The mast of a mobile pallet wrapper is a welded box of 3 mm steel, 180 wide and 225 deep, nearly 2 m tall. It needs a foot by which it can be bolted to the chassis floor and taken off again.

Datum: the mast's front face and centre line. The floor has M10 threads 112 to either side, at 5, 95 and 185 behind the front face. A partition crosses the mast with its rear face 110 behind the front. Behind it a trolley comes down, and its two 20 mm rubber buffers must land on the floor itself, 196 back and 35 to either side.

From the centre line, the gearbox leaves 140 on the left and the brake 150 on the right. The chassis's rear walls stand on either side of the mast, their inner faces 220 behind its front face. The worst moment is 1.1 kN·m fore and aft, from a hard stop with the film carriage at the top. One per machine, 300 a year.

A flat plate does this: 10 mm S235, laser-cut, welded under the mast, with six 11 mm holes.

It is 260 wide, so 40 mm stands out on each side of the mast, where a socket reaches the bolts. In front it projects 30.

Behind the partition the plate is cut away over the mast's full inner width of 174, open to the rear. The buffers then land on the floor, and the trolley gains the plate's thickness in travel. What remains is a U whose legs run under the side walls and whose middle carries the front wall and the partition.

For the moment I let the plate pivot on its rear edge. The front bolts then take 1.1 kN·m x 210/118,800 mm² = 1.9 kN each. That force acts 22 mm from the mast's wall. Spread over 44 mm of plate, it gives 58 MPa.

The part in FreeCAD (millimetres):

```python
"""Mast foot. x forward, y to the left, z up; the mast's front face is at x = 90, its centre line at y = 0, and the top of the chassis floor at z = 70."""

import FreeCAD as App
import Part
from FreeCAD import Vector

SIDES = (1, -1)  # left, right
CLEAR = {3: 3.4, 4: 4.5, 5: 5.5, 6: 6.6, 8: 9, 10: 11, 12: 13.5, 16: 17.5}
FLOOR_Z, FLOOR_T = 60, 10
FLOOR_TOP = FLOOR_Z + FLOOR_T
MAST_Y = 90
MAST_T = 3
FOOT_T, FOOT_Y, FOOT_XS, FOOT_BOLT_Y, FOOT_BOLT_XS = 10, 130, (-125, 120), 112, (-95, -5, 85)
WEB_X = -20

MAST_BOLTS = [(x, s * FOOT_BOLT_Y) for s in SIDES for x in FOOT_BOLT_XS]

y = MAST_Y - MAST_T
points = [(FOOT_XS[0], -FOOT_Y), (FOOT_XS[1], -FOOT_Y), (FOOT_XS[1], FOOT_Y), (FOOT_XS[0], FOOT_Y), (FOOT_XS[0], y), (WEB_X, y), (WEB_X, -y), (FOOT_XS[0], -y)]
outline = Part.makePolygon([Vector(px, py, FLOOR_TOP) for px, py in points + points[:1]])
foot = Part.Face(outline).extrude(Vector(0, 0, FOOT_T))
foot = foot.makeFillet(5, [e for e in foot.Edges if e.BoundBox.ZLength > FOOT_T / 2])

holes = [Part.makeCylinder(CLEAR[10] / 2, FOOT_T + 2, Vector(bx, by, FLOOR_TOP - 1)) for bx, by in MAST_BOLTS]
foot = foot.cut(holes)

result = foot
Part.show(result)
```
